On a delivery robot, a wheel carrier and a rear castor rock together about a pivot 80 mm behind the wheel axle and 25 mm below the carrier's flat top. We need the arm that joins them, 300 a year, half of them for the opposite hand. Measured from the axle, x forward, and from the carrier's middle, y outward: the carrier's top is 32 mm wide, ends at x −112 and has M6 threads at (−106, ±7) and (−10, 0). The castor's 67 by 77 mm plate, with M8 holes at 51.5 by 61.5 mm, is centred at (−148, −26), level with the carrier's top, and brings up to 300 N. Rubber stops 20 mm across and 5 mm high, with M6 studs, stand at (−131.6, −26) and (−28.4, 0) and must meet the chassis, 20 mm above the carrier, at 7 degrees. Damper buttons 6.6 mm across press down at (−110, −26) and (−50, 0). The chassis has a window from x −186 to −156 and y −71 to 19, and a 14 mm hole at (−14, 0). The pivot's fork straddles the arm from x −95 to −65: its legs stand 34.4 mm apart, and its bridge lies 12 mm above the carrier, with 7 mm radii in the corners between them.

Height comes first. At 7 degrees the outer part of a stop rises about 7 mm, and the stop itself takes 5 mm, so 20 − 5 − 7 leaves 8 mm for the arm. The arm's tail rises more, 12.4 mm, which takes it 0.4 mm past the chassis's underside, into the window; the 14 mm hole gives the front screw's head room when a stop is squeezed. A flat 8 mm plate fits, where a folded or ribbed arm would not.

The castor's 300 N acts up to 72 mm behind the rear pair of screws, which is 21.6 N m. Just ahead of them the arm narrows to 24 mm to pass through the fork, whose corner radii a 32 mm arm would foul at 7 degrees, and there the stress is about 80 MPa. S235 steel carries that with room to spare. Steel also takes M8 and M6 threads directly, so castor and stops need no nuts in the narrow gap under the chassis.

The plate widens behind the carrier to cover the castor's plate by 2 mm at front and back, and its shoulder runs out far enough to give the rear damper a seat. All corners have 6 mm radii. It is laser cut, drilled, tapped through and zinc plated. Being flat with through threads, the same piece turned over serves the other side.

The model, in build123d:

```python
"""Rocker arm. Lies on the carrier, holds the rear castor and both bump stops, and bears on both dampers; the right one is turned over."""

from build123d import *

PIVOT_X = -80
CARRIER_Y = 130
CARRIER_W = 32
ARM_T, ARM_W, ARM_NECK, ARM_NOSE, ARM_HOLES = 8, 24, -102, 2, [(-106, -7), (-106, 7), (-10, 0)]
BUMPER_REACH = 51.6
DAMPER_REACH = 30
BUTTON_D = 6.6
CASTOR_PLATE = (67, 77, 2.5)
CASTOR_PITCH = (51.5, 61.5)
REAR_CASTOR = (-148, 104)
CLEAR = {3: 3.4, 4: 4.5, 5: 5.5, 6: 6.6, 8: 9}  # clearance holes
DOWN = (Align.CENTER, Align.CENTER, Align.MAX)
SIDES = (-1, 1)


def grid(length, width, x=0.0, y=0.0):
    return [(x + a * length / 2, y + b * width / 2) for a in SIDES for b in SIDES]


def shifted(points, x=0.0, y=0.0):
    return [(a + x, b + y) for a, b in points]


BUMPER_AXES, DAMPER_AXES = ([(PIVOT_X + way * reach, side * y) for side in SIDES for way, y in zip(SIDES, (REAR_CASTOR[1], CARRIER_Y))] for reach in (BUMPER_REACH, DAMPER_REACH))


def drill(points, d, z=0.0, depth=None):
    """Holes down from a height, through all or to a depth."""
    with Locations(*[(x, y, z) for x, y in points]):
        if depth:
            Cylinder(d / 2, depth, align=DOWN, mode=Mode.SUBTRACT)
        else:
            Hole(d / 2)


x, y = REAR_CASTOR[0], REAR_CASTOR[1] - CARRIER_Y
back, front, inner = x - CASTOR_PLATE[0] / 2 - 2, x + CASTOR_PLATE[0] / 2 + 2, y - CASTOR_PLATE[1] / 2
with BuildPart() as arm:
    with BuildSketch() as outline:
        Polygon((back, inner), (front, inner), (ARM_NECK, y - BUTTON_D), (ARM_NECK, -ARM_W / 2), (ARM_NOSE, -ARM_W / 2), (ARM_NOSE, ARM_W / 2), (ARM_NECK, ARM_W / 2),
                (ARM_NECK - 8, CARRIER_W / 2), (back, CARRIER_W / 2), align=None)
        fillet(outline.vertices(), 6)
    extrude(amount=ARM_T)
    drill(ARM_HOLES, CLEAR[6])
    drill(grid(*CASTOR_PITCH, x, y), 8)
    drill(shifted(BUMPER_AXES[2:], 0, -CARRIER_Y), 6)

result = arm.part
```
